A microwave oven's cavity needs a floor that carries its turntable and holds spilt soup. Measured from the turntable's axis, the side walls stand 147 mm to the left and right and the front and back plates 155.5 mm away, and the floor is joined to all four. Three rollers, 12 mm in diameter and 5 mm wide, run on it at a radius of 104 mm, 5 mm below the cavity's general floor level, under up to 37 N in all. The motor's 7 mm shaft comes up through a rubber seal that grips a 12 mm hole and has an 18 mm rim, and the motor's bracket, 56 x 42 mm, is joined to the underside round the shaft. Steam, hot food and wet cloths reach the top face, and the yearly number is 200,000.

Rollers want a flat track, and the shaft's hole must not be the lowest point. The floor is 0.6 mm DC01, drawn in one piece and painted after welding.

A round dish, 5 mm deep, has a flat floor about 217 mm across. The rollers' outer edge runs at 106.5 mm radius, so it stays on the flat. In the middle the sheet rises again by 3 mm to a flat about 24 mm across, which takes the seal's rim. Spilt liquid must fill the dish 3 mm deep before it reaches the seal: π × (109² - 19²) × 3 is about 0.1 litre.

The dish's side slopes at about 17 degrees with 4 mm radii, which is gentle for drawing and easy to wipe. A 12 mm flange turns down all round for spot welds. Soup would leak between the welds and at the four rounded corners, so sealing resin, cured with the paint, fills the groove round the floor's edge and closes the corners. The shaft's hole is pierced after drawing, so that it stays round.

The part in FreeCAD (millimetres):

```python
"""Cavity floor, drawn upside down: z = 0 is the general level of its top face, and +z points down in the oven."""

import FreeCAD as App
import Part
from FreeCAD import Vector

THIN = 0.6
LAP = 12
CAVITY_W = 294
CAVITY_D = 311
DRAW_R, CORNER_R = 2, 5
DISH_TOP, DISH_FLOOR, DISH_DEPTH = 250, 218, 5
HUMP_BASE, HUMP_TOP, HUMP_H, SEAL_HOLE = 38, 26, 3, 12


def tray_form(grow):
    width = CAVITY_W - 2 * (THIN - grow)
    depth = CAVITY_D - 2 * (THIN - grow)
    tray = Part.makeBox(width, depth, LAP, Vector(-width / 2, -depth / 2, THIN - grow))
    upright = [e for e in tray.Edges if e.BoundBox.ZLength > LAP / 2]
    tray = tray.makeFillet(CORNER_R + grow, upright)
    bottom = min(tray.Faces, key=lambda f: f.CenterOfMass.z)
    return tray.makeFillet(DRAW_R + grow, bottom.Edges)


def floor_form(grow):
    profile = [
        (0, 0),
        (DISH_TOP / 2, 0),
        (DISH_FLOOR / 2, DISH_DEPTH),
        (HUMP_BASE / 2, DISH_DEPTH),
        (HUMP_TOP / 2, DISH_DEPTH - HUMP_H),
        (0, DISH_DEPTH - HUMP_H),
        (0, 0),
    ]
    outline = Part.makePolygon([Vector(x, 0, THIN - grow + z) for x, z in profile])
    dish = Part.Face(outline).revolve(Vector(0, 0, 0), Vector(0, 0, 1), 360)
    form = tray_form(grow).cut(dish)
    circles = [
        e for e in form.Edges
        if len(e.Vertexes) == 1 and isinstance(e.Curve, Part.Circle)
    ]
    return form.makeFillet(2 * DRAW_R, circles)


seal_hole = Part.makeCylinder(SEAL_HOLE / 2, LAP)
floor = floor_form(THIN).cut(floor_form(0)).cut(seal_hole)

result = floor
Part.show(result)
```
